Design the idler of a high pressure gear pump. Its mate has 12 teeth, module 2.5, 20°, profile shift 0.5, on an axis 32 away, and must turn it 1:1. Measure from the middle of the teeth.

The gear runs in a 37.3 bore between two bearing blocks whose inner faces stand at ±15.0; total end play should be 0.05 to 0.2. Each block holds an 18 bore bush, 20 long, that starts 1 behind the block's face. End walls stand at least 22 behind those faces. Outlet oil at 250 bar pushes the gear sideways with 21 kN, shared by both bushes. The tips will rub the aluminium bore during run-in. Speed is 700 to 3,000 rpm, in mineral oil up to 80 °C. The pump needs one, so 3,000 a year.

For a 1:1 ratio the gear takes its mate's tooth data: 12 teeth with a shift of 0.5, which also avoids the undercut that 12 unshifted teeth would have. The tips are 37.24, for 0.03 of clearance in the bore. The face is 29.88, for 0.12 of end play.

Gear and shaft are one piece. Each journal is 17.95 and carries 10.5 kN, centred 11 from the block's face. Bending is 10,500 x 11 / 568 = 203 MPa where it meets the gear. The 0.8 fillet there fits in the 1 mm before the bush begins. Journals 21.5 long pass right through the bushes and stop short of the end walls.

20MnCr5 is turned and hobbed, then case-hardened for hard flanks and journals over a tough core. Journals and side faces are ground between 60° centre holes, which stay in the ends.

CAD program (CadQuery, mm):

```python
"""Front driven gear."""

import math
import cadquery as cq

MODULE, TEETH, SHIFT, PRESSURE_ANGLE, BACKLASH = 2.5, 12, 0.5, 20, 0.1
BORE_D = 37.3
TIP_D = BORE_D - 0.06  # the tips cut their track at the inlet on the run-in stand; the pump is flushed after it
BUSH_ID = 18
JOURNAL_D, JOURNAL_L, JOURNAL_FILLET, CHAMFER = BUSH_ID - 0.05, 21.5, 0.8, 0.5
CENTRE_D, CENTRE_ANGLE = 3, 60  # centre holes for grinding
FRONT_L = 74
BLOCK_L = 22
END_PLAY = 0.12
FRONT_FACE = FRONT_L - 2 * BLOCK_L - END_PLAY


def polar(r, degrees):
    return cq.Vector(r * math.cos(math.radians(degrees)), r * math.sin(math.radians(degrees)), 0)


def point_length(d, angle):
    return d / 2 / math.tan(math.radians(angle / 2))


def toothed(module, teeth, angle, tip_d, shift=0, backlash=0):
    """The section of an involute gear or spline."""
    alpha, pitch_r, step = math.radians(angle), module * teeth / 2, 360 / teeth
    base_r, root_r = pitch_r * math.cos(alpha), pitch_r - (1.25 - shift) * module
    thickness = module * (math.pi / 2 + 2 * shift * math.tan(alpha)) - backlash
    half = thickness / 2 / pitch_r + math.tan(alpha) - alpha
    first = math.tan(alpha) - (1 - shift) * module / math.sin(alpha) / base_r
    last = math.sqrt((tip_d / 2 / base_r) ** 2 - 1)
    rolls = [first + (last - first) * k / 6 for k in range(7)]
    flank = [(base_r * math.hypot(1, t), math.degrees(half - t + math.atan(t))) for t in rolls]
    foot = flank[0][1] + 0.6 * (step / 2 - flank[0][1])  # where the root fillet ends
    edges = []
    for at in (k * step for k in range(teeth)):
        rising = [polar(r, at - a) for r, a in flank]
        falling = [polar(r, at + a) for r, a in reversed(flank)]
        edges += [
            cq.Edge.makeTangentArc(polar(root_r, at - foot), polar(1, at - foot + 90), rising[0]),
            cq.Edge.makeSpline(rising),
            cq.Edge.makeThreePointArc(rising[-1], polar(tip_d / 2, at), falling[0]),
            cq.Edge.makeSpline(falling),
            cq.Edge.makeTangentArc(polar(root_r, at + foot), polar(1, at + foot - 90), falling[-1]),
            cq.Edge.makeThreePointArc(polar(root_r, at + foot), polar(root_r, at + step / 2),
                                      polar(root_r, at + step - foot)),
        ]
    return cq.Wire.assembleEdges(edges)


face = FRONT_FACE
r, tip = JOURNAL_D / 2, face / 2 + JOURNAL_L

half = [(TIP_D / 2, face / 2), (r, face / 2), (r, tip - CHAMFER), (r - CHAMFER, tip),
        (CENTRE_D / 2, tip), (0, tip - point_length(CENTRE_D, CENTRE_ANGLE))]
profile = [(x, -z) for x, z in reversed(half)] + half

gear = (
    cq.Workplane("XZ")
    .polyline(profile)
    .close()
    .revolve(360, (0, 0, 0), (0, 1, 0))
    # the corners between the journals and the gear's faces
    .edges(cq.selectors.BoxSelector((-r - 1, -r - 1, -face / 2 - 1), (r + 1, r + 1, face / 2 + 1), boundingbox=True))
    .fillet(JOURNAL_FILLET)
)

section = toothed(MODULE, TEETH, PRESSURE_ANGLE, BORE_D + 0.2, SHIFT, BACKLASH)
for length in (face, -face):
    teeth = cq.Workplane(obj=section).toPending().extrude(length)
    gear = gear.cut(cq.Workplane("XY").circle(TIP_D).extrude(length).cut(teeth))

result = gear
```
